This housing carries the turning spindle of a powered prosthetic wrist and closes its gear stage. Its datum is the front face of a ring in the forearm, 56 x 40 mm oval outside and 45.6 x 29.6 mm inside, tapped M2 at ±25.2 and ±17.2 mm on its axes; two 17 x 26 x 5 mm ball bearings share the space from 2.5 mm ahead to 10.5 mm behind it, a 21.5 mm gear turns from 11.5 to 17.8 mm behind, a 9.5 mm pinion meshes 14.5 mm off the axis, a motor plate closes the back at 18 mm, and a 3 mm sensor barrel passes at (-16.5, -6) mm, while a coupling plate turns 2.9 mm ahead. The hand's 2 kg load acts 106 mm ahead of the datum; 250 are needed a year.

The bearings decide this part. They go to the two ends of their space, 8 mm between centres, and the 2 kg load then puts about 260 N on the rear one and 280 N on the front one. A 3 mm shoulder with a 23.6 mm bore separates the outer rings. Both seats are 25.99 mm for a light press.

A 2.5 mm oval flange screws to the ring, and the body behind it fits the ring's opening with 0.05 mm a side. That leaves only 1.75 mm of wall beside the seats, so I use 7075-T6. The rear seat's bore runs on to the back and makes room for the gear. An 11 mm pocket beside it clears the pinion.

Two dowels fix the motor plate, because the gears' centre distance should not depend on screw clearance; three M2 screws hold it. The part is milled from both ends, with the second set-up clocked on the through bore so that the seats line up.

The model, in CadQuery:

```python
"""Rotator housing. z runs forward along the spindle's axis; the datum, the ring's front face, is at z = -35.5."""

import math
import cadquery as cq

BEARING_PRESS = 0.01
SIDE_PLAY = 0.05
LEAD_IN = 0.3
DOWEL_HOLE = 2.02
PITCH = {1.6: 0.35, 2: 0.4, 2.5: 0.45, 3: 0.5, 4: 0.7, 6: 1}  # ISO 261 coarse
CLEAR = {1.6: 1.8, 2: 2.2, 2.5: 2.7, 3: 3.4}
SUNK_HEAD = {2: 4.48, 2.5: 5.6, 3: 6.72}  # ISO 10642
SOCKET_END = -33
OVAL_END, OVAL_SIDE = (12, 16), (16, 36)  # centre and radius of the four arcs of the ring's 56 x 40 oval
RING_TO = -35.5
RING_WALL = 5.2
RING_SCREWS = [(25.2, 0), (0, 17.2), (-25.2, 0), (0, -17.2)]
HOUSING_BACK = -53.5
PLATE_SCREWS, PLATE_DOWELS = [(-18.5, 0), (12, 10.1), (12, -10.1)], [(-13, 8.5), (-13, -8.5)]
HOME_AT = (-16.5, -6)
HOME_SWITCH = (3, 24)
SPINDLE_BEARING = (17, 26, 5)
SPINDLE_BEARINGS = (-38, -46)
SPUR_MODULE, WHEEL_TEETH, PINION_TEETH, SPUR_FROM, SPUR_WIDE = 0.5, 41, 17, -52.5, 5.5
SPUR_CENTRES = SPUR_MODULE * (WHEEL_TEETH + PINION_TEETH) / 2


def polar(r, angle, centre=(0, 0)):
    x, y = centre
    return x + r * math.cos(math.radians(angle)), y + r * math.sin(math.radians(angle))


def spin(line):
    """Revolves a closed line of (radius, z)."""
    return cq.Workplane("XZ").polyline(line).close().revolve(360, (0, 0), (0, 1))


def oval(z, grow=0.0):
    """The ring's flat oval, of four arcs."""
    (end, small), (side, large) = OVAL_END, OVAL_SIDE
    meet = math.degrees(math.atan2(side, end))
    small, large = small + grow, large + grow
    right, left = (end, 0), (-end, 0)
    return (
        cq.Workplane("XY", origin=(0, 0, z))
        .moveTo(*polar(small, -meet, right))
        .threePointArc(polar(small, 0, right), polar(small, meet, right))
        .threePointArc(polar(large, 90, (0, -side)), polar(small, 180 - meet, left))
        .threePointArc(polar(small, 180, left), polar(small, 180 + meet, left))
        .threePointArc(polar(large, 270, (0, side)), polar(small, -meet, right))
        .close()
    )


def tapped(d, depth):
    drill = round(d - PITCH[d], 2)
    deep = depth + 2 * PITCH[d]
    return spin([(0, 0), (d / 2, 0), (d / 2, depth), (drill / 2, depth), (drill / 2, deep), (0, deep + 0.18 * drill)])


def reamed(d, depth):
    drill = round(d - 0.2, 1)
    deep = depth + 0.6
    return spin([(0, 0), (d / 2 + LEAD_IN, 0), (d / 2, LEAD_IN), (d / 2, depth),
                 (drill / 2, depth), (drill / 2, deep), (0, deep + 0.18 * drill)])


def tip_diameter(module, teeth):
    return module * (teeth + 2)


piece = oval(RING_TO).extrude(SOCKET_END - RING_TO).union(
    oval(HOUSING_BACK, -RING_WALL - SIDE_PLAY).extrude(RING_TO - HOUSING_BACK)
)

# Bored seats with a flat shoulder and a lead-in.
seat = (SPINDLE_BEARING[1] - BEARING_PRESS) / 2
shoulder = (SPINDLE_BEARING[1] - 2.4) / 2
front_seat, back_seat = SPINDLE_BEARINGS[0], SPINDLE_BEARINGS[1] + SPINDLE_BEARING[2]
piece = piece.cut(spin([
    (0, HOUSING_BACK),
    (seat + LEAD_IN, HOUSING_BACK),
    (seat, HOUSING_BACK + LEAD_IN),
    (seat, back_seat),
    (shoulder, back_seat),
    (shoulder, front_seat),
    (seat, front_seat),
    (seat, SOCKET_END - LEAD_IN),
    (seat + LEAD_IN, SOCKET_END),
    (0, SOCKET_END),
]))

# Room for the pinion
piece = piece.cut(
    cq.Workplane("XY", origin=(SPUR_CENTRES, 0, HOUSING_BACK))
    .circle((tip_diameter(SPUR_MODULE, PINION_TEETH) + 1.5) / 2)
    .extrude(SPUR_FROM + SPUR_WIDE + 0.7 - HOUSING_BACK)
)

# Ring screws, countersunk from the front
piece = (
    piece.copyWorkplane(cq.Workplane("XY", origin=(0, 0, SOCKET_END)))
    .pushPoints(RING_SCREWS)
    .cskHole(CLEAR[2], SUNK_HEAD[2], 90, depth=SOCKET_END - RING_TO)
)

# Plate screws and dowels, from the back
for x, y in PLATE_SCREWS:
    piece = piece.cut(tapped(2, 4.5).translate((x, y, HOUSING_BACK)))
for x, y in PLATE_DOWELS:
    piece = piece.cut(reamed(DOWEL_HOLE, 4).translate((x, y, HOUSING_BACK)))

# Home switch
home, home_deep = (HOME_SWITCH[0] + 0.1) / 2, SOCKET_END - HOUSING_BACK
piece = piece.cut(
    spin([(0, 0), (home + 0.3, 0), (home, 0.3), (home, home_deep), (0, home_deep)])
    .translate((*HOME_AT, HOUSING_BACK))
)

result = piece
```
